Four of these carry the upper deck of a wheeled serving robot, with its cabinet, above the base plate.
- Distance between the plates' facing sides: 227 mm.
- Base plate: 4 mm steel with an 8.4 mm hole, reached only from below during final tightening. No more than 15 mm may hang under it.
- Deck: 3 mm steel with a 9 mm hole, reached only from above. It must lift off while the posts stay standing.
- Two of the posts pass through a 22 mm hole in a plate 116 mm above the base plate.
- Load on each: 400 N down, with 30 N sideways at the top when the robot brakes.
- Indoor air, some damp.
- 1,200 a year.

Each end can be reached from one side only, and the post must stand alone while the deck is off. So the foot is an M8 stud for a locknut under the base plate, and the head is tapped M8, 19 deep, for a screw from above. The stud is 16 long, which leaves 12 under the plate.

Hexagon bar, 17 across flats, lets a spanner hold the post while either end is tightened. It measures 19.6 over the corners and so passes the 22 mm hole. Treated as a cantilever, it bends with 30 N × 227 mm = 6.8 N m, which is 13 MPa, and its head moves 0.1 mm. A locknut at 10 N m clamps the foot with about 6 kN, enough to keep its broad face shut under that moment.

Free-cutting steel suits a piece that is sawn, turned at one end and tapped at the other. Zinc plating protects it. A relief behind the thread lets the shoulder sit flat.

CAD program (build123d, mm):

```python
"""Post."""

from math import radians, tan
from build123d import *

BAND_Z = 268
PLATE = 4
BASE_Z = 34
DECK_T = 3
BASE_TOP = BASE_Z + PLATE
DECK_Z = BAND_Z - DECK_T
POST_FLATS = 17
POST_TAP = (8, 6.8, 19, 23)
STUD = {5: 9, 6: 13, 8: 16}
STUD_RELIEF = {5: (3.8, 2), 6: (4.6, 2), 8: (6.2, 2.5)}
STUD_CHAMFER = 1
LEAD_IN = 0.5
Z = Vector(0, 0, 1)
ON_TOP = (Align.CENTER, Align.CENTER, Align.MAX)


def facing(point, way):
    """The place at a point whose z axis points that way."""
    return Plane(point, z_dir=way).location


def tapped(d, core, tap_depth, drill_depth):
    """A blind tapped hole with the drill's point, cut along -z at the current places."""
    Cylinder(d / 2, tap_depth, align=ON_TOP, mode=Mode.SUBTRACT)
    Cylinder(core / 2, drill_depth, align=ON_TOP, mode=Mode.SUBTRACT)
    point = core / 2 / tan(radians(70))
    with Locations((0, 0, -drill_depth)):
        Cone(0, core / 2, point, align=ON_TOP, mode=Mode.SUBTRACT)


def stud(thread, length):
    """A threaded end with its relief, along z at the current places."""
    (neck, relief), r = STUD_RELIEF[thread], thread / 2
    with BuildPart(mode=Mode.PRIVATE) as end:
        with BuildSketch(Plane.XZ):
            Polygon((0, 0), (neck / 2, 0), (neck / 2, relief), (r, relief), (r, length - STUD_CHAMFER), (r - STUD_CHAMFER, length), (0, length), align=None)
        revolve(axis=Axis.Z)
    return end.part


flats = POST_FLATS
length = DECK_Z - BASE_TOP
tap = POST_TAP

with BuildPart() as part:
    with BuildSketch():
        RegularPolygon(flats / 2, 6, major_radius=False)
    extrude(amount=length)
    with BuildSketch(Plane.XZ):
        r = flats / 2 - LEAD_IN
        Polygon((r, length), (2 * r, length - r), (2 * r, length), align=None)
    revolve(axis=Axis.Z, mode=Mode.SUBTRACT)
    with Locations(facing(Vector(), -Z)):
        add(stud(tap[0], STUD[tap[0]]))
    with Locations(Z * length):
        tapped(*tap)

result = part.part
```
